Students assemble small models on this top, which closes a storage trolley and must carry 300 N anywhere. Positions run from the middle of the trolley's front edge, x to the right and y to the rear. The trolley is 550 mm wide and 325 mm deep, and its flanges offer screw holes at x ±256, y 55 and 270. A 30 mm square tablet post with 3 mm corners rises through the top at x 122, y 155. It stands on a 100 mm square plate underneath, whose four screws lie 40 mm either way from the post's axis. The tablet's charging lead drops through at x 94, y 155. A neighbouring top begins at x 350, and the conveyor station behind begins at y 375. Build 60 a year for a dry classroom.

Everything fastens from below, and the working face should stay free of screws. Plywood takes wood screws directly, is pleasant to work on and needs no tooling beyond a router program.

The top is 699 × 375 × 32 mm with 2 mm corners. That leaves half a millimetre to the neighbour's boundary and a 25 mm overhang at the front. The eight pilot holes, 3 mm across and 20 mm deep, leave about 11 mm of wood above them, measured from the drill's point. With 300 N in the middle of a 547 mm span, the bending moment is 41 N m. Over a section modulus of 64,000 mm³ that is 0.6 MPa, so screw depth sets the thickness, not strength.

The post passes through a 32 mm square hole, 1 mm clear all round. The hole's 4 mm corners are cut with an 8 mm cutter: 6 mm corners would leave only 0.17 mm there, which lacquer and a slightly misplaced plate use up. The plate below holds the post. The lead has its own 15 mm hole, because its plug must pass too: a moulded USB-C plug can measure 12.35 × 6.5 mm, or 14 mm across its corners, and would not go through a 10 mm hole. 4.5 mm of wood remains beside the post's hole. The lead also passes through the post's plate, whose 14 mm hole leaves such a plug no play; the plate's designer is asked to open it to 15 mm too. Lacquer seals the faces and the routed edges. Sharp outer edges would splinter under students' forearms and hands, so they get a 2 mm round, above and below, before lacquering.

The model, in CadQuery:

```python
"""Left worktop. The origin is the middle of its underside, 162.5 behind the trolley's front edge, and z points up."""

import cadquery as cq

TROLLEY_D = 325
TROLLEY_SETBACK = 25
WORKTOP_W, WORKTOP_D, WORKTOP_T = 700, 375, 32
POST_Y = 155
POST_X = (122, 33)
LEAD_TURN = (0, -90)
POST_HOLE, POST_PLATE_PITCH, POST_LEAD = (32, 4), 80, (-28, 0)  # the post stands on a plate under the worktop
LEAD_HOLE, EDGE_ROUND = 15, 2  # the lead's moulded plug passes the hole, and forearms rest on the edges
WORKTOP_Y = WORKTOP_D / 2 - TROLLEY_SETBACK
WORKTOP_SCREWS = [(x, y - WORKTOP_Y) for x in (-256, 256) for y in (55, TROLLEY_D - 55)]
SCREW_D, SCREW_DEPTH = 3, 20


def post_place(k):
    """In the worktop's coordinates."""
    return POST_X[k], POST_Y - WORKTOP_Y


k = 0

post = cq.Workplane("XY", origin=(*post_place(k), 0)).transformed(rotate=(0, 0, LEAD_TURN[k]))

# blind screw hole with a drilled tip, upwards from the underside
screw_hole = (
    cq.Workplane("XZ")
    .polyline([(0, 0), (SCREW_D / 2, 0), (SCREW_D / 2, SCREW_DEPTH), (0, SCREW_DEPTH + 0.3 * SCREW_D)])
    .close()
    .revolve(360, (0, 0, 0), (0, 1, 0))
    .val()
)
worktop_screws = cq.Workplane("XY").pushPoints(WORKTOP_SCREWS).eachpoint(lambda loc: screw_hole.moved(loc), True)
post_plate_screws = post.rarray(POST_PLATE_PITCH, POST_PLATE_PITCH, 2, 2).eachpoint(lambda loc: screw_hole.moved(loc), True)

post_hole = post.rect(POST_HOLE[0], POST_HOLE[0]).extrude(WORKTOP_T).edges("|Z").fillet(POST_HOLE[1])
lead_hole = post.center(*POST_LEAD).circle(LEAD_HOLE / 2).extrude(WORKTOP_T)

result = (
    cq.Workplane("XY")
    .box(WORKTOP_W - 1, WORKTOP_D, WORKTOP_T, centered=(True, True, False))
    .edges()
    .fillet(EDGE_ROUND)  # the four corners and all outer edges, before any hole is cut
    .cut(post_hole)
    .cut(lead_hole)
    .cut(worktop_screws)
    .cut(post_plate_screws)
)
```
